This cover carries the satellite receiver on top of a robotic mower's front module, and a badge ahead of it. Origin: on the front cover's top panel, on the centre line under the receiver. Forward is positive.

- The panel is level up to +66 mm, then falls away on a radius of 1,281 mm. Six 4.2 mm thread-forming screws come up through it at x ±54 (-73 and +52) and x ±50 (+174).
- The receiver's pedestal stands 26 mm above the panel. Its foot is 111 x 172 mm, from -86 to +87, screwed from below with four 4.2 mm screws at x ±32, -48 and +50. A cable in a 10 mm grommet passes at +64.
- The badge, 79 x 69 mm, is stuck on at +164, 17 mm up, facing up and 10° forward.
- Pedestal and badge each have a gate stub underneath, at 0 and at the badge's middle.

People will lift the mower by the receiver: 226 N upward. Sun, rain, hose. 3,000 yearly.

It is a large visible shell in full sun, so it is ASA, moulded with a 2.8 mm wall and a gloss outside. The sides lean 2° to leave the polished cavity.

The plan is about 140 x 317 mm, which takes in the pedestal, the badge and all six screws. The lower edge is cut to the panel's own curve, so it sits without a gap.

Six bosses hang from the top and end on the panel, where the screws pull them down solid. Lifting by the receiver puts 226/6 = 38 N on each on average, and about 60 N on each of the rear two, because the load lies 51 mm behind the middle of the six.

The screws' holes are 3.35 mm wide where the bosses end on the panel and thin, with a 0.6° taper, to 3.16 mm at the screws' tips, some 9 mm further up. A 4.2 mm screw has a core of about 3.1 mm, so it forms its thread without wedging the boss open. The model draws the bosses 13 to 18 mm too long and trims them to the panel's curve. With the 3.35 mm at their untrimmed ends, the holes would be only 3.0 to 3.1 mm on the panel and 2.8 to 2.9 mm at the screws' tips; the bosses could split as the screws go in, and then they wouldn't hold the lift.

The top is level as far as the pedestal's front screws, then falls on a 640 mm arc. The pedestal's front edge therefore stands about 1 mm clear. The badge gets its own flat pad, 3.5 mm larger all round, raised from the slope at the 10° asked for. Two shallow dimples, 0.6 mm deep, keep the gate stubs from holding pedestal or badge off their seats.

The model, in FreeCAD:

```python
"""Plinth. The brief's datum lies at y = -198, z = 263 here, and forward is -y."""

import math
import FreeCAD as App
import Part
from FreeCAD import Vector


def both(*half):
    """A symmetric outline from the corners (x, y, radius) of its +x half."""
    return (*half, *((-x, y, r) for x, y, r in half[::-1] if x))


def pairs(*spots):
    return [(side * x, *rest) for x, *rest in spots for side in (1, -1)]


def tan(degrees):
    return math.tan(math.radians(degrees))


SKIN = 2.8
SKIN_COVE = SKIN / 2
PIN_DRAFT = tan(0.6)
GATE_PLAY = 0.5  # what a piece is relieved by, where it faces the stub of another's gate
PILOT = {2.9: 2.3, 4.2: 3.35}  # holes for thread-forming screws
CLEAR = {2.9: 3.3, 3: 3.4, 4: 4.5, 4.2: 4.6, 5: 5.5}
GROMMET_HOLE = 10
COVER_Z = 262
PANEL_RISE = 1
COVER_SIDE = ((-490, 150, 0), (-60, 150, 0), (-60, COVER_Z, 0), (-370, COVER_Z, 1280), (-490, 242, 0))
PLINTH_PLAN, PLINTH_Z = both((66, -419, 45), (70, -102, 22)), 289
PLINTH_SIDE = ((-440, 230, 0), (-80, 230, 0), (-80, PLINTH_Z, 0), (-330, PLINTH_Z, 640), (-440, 259.5, 0))
PLINTH_SCREWS = pairs((54, -125, 257.5), (54, -250, 257.5), (50, -372, 252))  # x, y, seat
BADGE_PLAN = both((0, -38, 110), (43, -30, 12), (29, 27, 10), (0, 36, 30))
BADGE_PLANE = App.Placement(Vector(0, -362, 280), App.Rotation(Vector(1, 0, 0), 10))
PEDESTAL_SCREWS = pairs((32, -150), (32, -248))
RECEIVER_Y = -198
HEAD_CABLE = (0, -262)
ACROSS = App.Placement(Vector(0, 0, 0), App.Rotation(Vector(1, 1, 1), 120))  # x to y, y to z, z to x


def bends(corners, inset=0, z=0):
    """For each corner (x, y, radius) of a convex, counter-clockwise outline that is moved in by inset: where its arc starts, its centre, its end, and its angle."""
    spots = [Vector(x, y, z) for x, y, _ in corners]
    out = []
    for k, here in enumerate(spots):
        come = (here - spots[k - 1]).normalize()
        go = (spots[(k + 1) % len(spots)] - here).normalize()
        turn = math.atan2(come.cross(go).z, come.dot(go))
        left = Vector(-come.y, come.x, 0)
        moved = here + (left + Vector(-go.y, go.x, 0)) * (inset / (1 + come.dot(go)))
        radius = corners[k][2] - inset if corners[k][2] else 0
        reach = radius * math.tan(turn / 2)
        start = moved - come * reach
        out.append((start, start + left * radius, moved + go * reach, math.degrees(turn) if radius else 0))
    return out


def sheet_of(arcs):
    edges = []
    for (start, centre, end, turn), after in zip(arcs, arcs[1:] + arcs[:1]):
        if turn:
            middle = centre + App.Rotation(Vector(0, 0, 1), turn / 2).multVec(start - centre)
            edges.append(Part.Arc(start, middle, end).toShape())
        edges.append(Part.LineSegment(end, after[0]).toShape())
    return Part.Face(Part.Wire(edges))


def block(corners, low, high):
    """A solid through one outline at two levels (z, inset): a drafted extrusion with exact planes and cones."""
    lower, upper = [bends(corners, inset, z) for z, inset in (low, high)]
    faces = [sheet_of(lower), sheet_of(upper)]
    for k, (a, b) in enumerate(zip(lower, upper)):
        after = (k + 1) % len(lower)
        faces.append(Part.Face(Part.makePolygon([a[2], lower[after][0], upper[after][0], b[2], a[2]])))
        if a[3]:
            faces.append(Part.LineSegment(a[0], b[0]).toShape().revolve(a[1], Vector(0, 0, 1), a[3]))
    skin = Part.makeCompound(faces)
    skin.sewShape()
    return Part.makeSolid(skin)


def drafted(corners, z0, z1, inset, slope):
    """An extrusion that has its size at z0 and narrows toward z1."""
    return block(corners, (z0, inset), (z1, inset + slope * abs(z1 - z0)))


def rod(x, y, z0, z1, d):
    return Part.makeCylinder(d / 2, z1 - z0, Vector(x, y, z0))


def boss(x, y, root, tip, screw, lost=0):
    """A boss for a thread-forming screw, cored to its root; the hole has its size where the boss ends once a length, lost, is cut from its tip."""
    height, foot = root - tip, Vector(x, y, tip)
    r, hole = screw + 0.3, PILOT[screw] / 2
    outside = Part.makeCone(r, r + PIN_DRAFT * height, height, foot)
    core = Part.makeCone(hole + PIN_DRAFT * lost, hole - PIN_DRAFT * (height - lost), height, foot)
    return outside.cut(core)


def roof(side_view, inset=0):
    """All that lies under a side view, across the mower."""
    slab = sheet_of(bends(side_view, inset, -300)).extrude(Vector(0, 0, 600))
    return slab.transformed(ACROSS.toMatrix())


def upper_edges(shape):
    """The edges between a cover's upright walls and its top."""
    edges = []
    for face in shape.Faces:
        u0, u1, v0, v1 = face.ParameterRange
        if face.normalAt((u0 + u1) / 2, (v0 + v1) / 2).z > 0.3:
            edges += face.Edges
    return [e for e in edges if sum(e.isSame(other) for other in edges) == 1]


def middle_of(edge):
    return edge.valueAt((edge.FirstParameter + edge.LastParameter) / 2)


def corners_of(room):
    """The sharp outside corners of a room that is to be cut from a piece."""
    corners = []
    for edge in room.Edges:
        middle = middle_of(edge)
        normals = [f.normalAt(*f.Surface.parameter(middle)) for f in room.ancestorsOfType(edge, Part.Face)]
        a, b = normals[0], normals[-1]
        if a.cross(b).Length > 0.5 and not room.isInside(middle + (b - a) * 0.1, 1e-6, False):
            corners.append(edge)
    return corners


def between(edges, low, high):
    """Those of the edges that have both ends between two heights."""
    return [e for e in edges if all(low < v.Z < high for v in e.Vertexes)]


def round_about(edge, spots, far):
    """Whether an edge runs round one of the spots, within a distance in plan."""
    points = [middle_of(edge)] + [v.Point for v in edge.Vertexes]
    return any(all(math.hypot(p.x - x, p.y - y) < far for p in points) for x, y, _ in spots)


def cover_room(inside, spots, root, tip, low):
    """A cover's inside less the screw bosses that hang in it, coved above a height; the ends of the bosses' holes stay sharp."""
    room = inside.cut([boss(x, y, root, tip, 4.2, lost=seat + 6 - tip) for x, y, seat in spots]).Solids[0]  # the panel cuts them off some 6 above the screws' seats
    corners = between(corners_of(room), low, root)
    return room.makeFillet(SKIN_COVE, [e for e in corners if not round_about(e, spots, PILOT[4.2])])


def plinth_body(inset=0):
    body = drafted(PLINTH_PLAN, 240 - inset, 300, inset - 0.8, tan(2))
    body = body.common(roof(PLINTH_SIDE, inset)).Solids[0]
    if not inset:
        body = body.makeFillet(3.5, upper_edges(body))
    badge = block(BADGE_PLAN, (-9 - inset, inset - 7), (-inset, inset - 2.5))
    return body.fuse(badge.transformed(BADGE_PLANE.toMatrix())).removeSplitter().Solids[0]


def make_plinth():
    plinth = plinth_body()
    plinth = plinth.cut(cover_room(plinth_body(SKIN), PLINTH_SCREWS, PLINTH_Z, 245, COVER_Z - 5))
    plinth = plinth.cut(roof(COVER_SIDE, -PANEL_RISE))

    # dimples under the gates of pedestal and badge
    dimple = Part.makeCone(7 / 2, 8 / 2, GATE_PLAY + 0.2, Vector(0, 0, -GATE_PLAY - 0.1))
    plinth = plinth.cut([dimple.translated(Vector(0, RECEIVER_Y, PLINTH_Z)), dimple.transformed(BADGE_PLANE.toMatrix())])

    holes = [rod(x, y, PLINTH_Z - 4, PLINTH_Z + 1, CLEAR[4.2]) for x, y in PEDESTAL_SCREWS]
    holes.append(rod(*HEAD_CABLE, PLINTH_Z - 4, PLINTH_Z + 1, GROMMET_HOLE))
    return plinth.cut(holes)


result = make_plinth()
Part.show(result)
```
